- Job: one of two upright supports for the pivot pin of a sprung wheel arm on a towing robot.
- Datum: the pin's axis. The steel floor plate that carries the support lies 26 mm below it.
- Pin: 19.96 mm, fixed lengthwise by a shim ring of 28 mm outside and a circlip against the support's outer face.
- The arm turns 3.1° up and 3.3° down between the pair. Its bush flanges, 30 mm across, run against the inner faces, which stand 92 mm apart.
- A wall stands 12 mm out from the outer support's inner face. It has a 30 mm hole in line with the pin.
- Load on one support when the wheel skids sideways: about 1.6 kN across the pin and 470 N along it.
- Dry factory floor, dust.
- 800 a year.

The two holes must line up, and that decides how the cheek is made. It is laser-cut from 8 mm S235 and welded to the floor plate; each pair is then drilled and reamed to 20 mm in line, through the hole in the wall. Welding distortion so drops out of the holes' line. It doesn't drop out of the 92 mm between the faces, where the arm with its bushes has only 0.6 mm of play: the welding jig needs a spacer block there.

The outline is a 25 mm radius round the pin on a foot 50 mm wide. That leaves 15 mm of steel round the hole, and a face larger than the bush flange and the shim.

Across the pin, 1,600 N on 20 x 8 mm is 10 MPa. Along the pin, 470 N at 26 mm bends the foot: 12.2 N m over 533 mm³ is 23 MPa, low for a weld in S235. The 8 mm also leaves 4 mm to the wall; the shim and circlip fit there, and the pin's end reaches into the hole. A welding torch doesn't fit, and the foot needs a fillet along both sides, so the outer one, of 3 mm, is laid before the wall goes on.

The part in FreeCAD (millimetres):

```python
"""Clevis cheek. Two stand on the floor plate for each swing arm. The origin lies on the pin, and y runs up."""

import FreeCAD as App
import Part
from FreeCAD import Vector

FLOOR_Z, FLOOR_T = 30, 6
FLOOR_TOP = FLOOR_Z + FLOOR_T
ARM_PIN_Z = 62
PIN_D = 20
CLEVIS_T = 8
CLEVIS_W = 50

r = CLEVIS_W / 2
foot_y = FLOOR_TOP - ARM_PIN_Z

arc = Part.Arc(Vector(r, 0, 0), Vector(0, r, 0), Vector(-r, 0, 0)).toShape()
sides = Part.makePolygon([
    Vector(-r, 0, 0),
    Vector(-r, foot_y, 0),
    Vector(r, foot_y, 0),
    Vector(r, 0, 0),
])
outline = Part.Wire([arc] + sides.Edges)
cheek = Part.Face(outline).extrude(Vector(0, 0, CLEVIS_T))
cheek = cheek.cut(Part.makeCylinder(PIN_D / 2, CLEVIS_T))  # reamed in line after welding

result = cheek
Part.show(result)
```
